If someone overfills the coolant tank of a benchtop circulator, the surplus must run out at the back into a hose. The same passage vents the tank, so it is always open. Design the pipe between tank and hose barb.

Distances are from the outside of the tank's rear wall. The wall is 1.5 mm stainless 304 with a 10.2 mm hole. The pipe then crosses 24 mm of foam and leaves through a rubber grommet of 10 mm bore in the cabinet's rear panel, in line with the hole. The grommet's outer lip is at 31.5 mm. Beyond it sits a stainless barb with a 12 mm collar, a 6 mm bore and a locating spigot 7.9 mm in diameter and 1.5 mm long. The collar must not touch the grommet.

The pipe takes the push of a hand fitting a hose. Coolant is glycol-water or ethanol, from −20 °C to room temperature. Order quantity: 1,000 a year.

Hole and grommet are in line, so a straight piece of tube does it, sawn square from 304 stock. It is welded to the tank at one end and the barb at the other, both of stainless, then passivated.

The tube is 10 mm outside with a 1 mm wall. That fits the 10.2 mm hole, fills the grommet, and leaves an 8 mm bore in which the 7.9 mm spigot centres the barb for welding. The bore is wider than the barb's 6 mm, so the pipe does not throttle the overflow.

It is 36.5 mm long. Of that, 1.5 mm sits in the tank wall and ends flush inside. The other 35 mm puts the barb's collar 3.5 mm beyond the grommet's lip.

CAD program (OpenSCAD, mm):

```openscad
// Tank stub. z = 0 is the end at the barb; the outside of the tank's rear wall is at z = 35.
// DEPTH, TANK_Y, TANK_REAR and PORT_Y are measured from the cabinet's front.

$fn = 96;

DEPTH = 420;
SHEET = 1.5;
TANK_L = 270;
TANK_Y = 255;
TANK_REAR = TANK_Y + TANK_L / 2;
PIPE_D = 10;
PORT_Y = DEPTH + 5;
STUB_L = PORT_Y - TANK_REAR;
LINE_WALL = 1;
eps = 0.01;

outside = PIPE_D;
bore = PIPE_D - 2 * LINE_WALL;
length = STUB_L + SHEET;

difference() {
    cylinder(d = outside, h = length);
    translate([0, 0, -eps])
        cylinder(d = bore, h = length + 2 * eps);
}
```
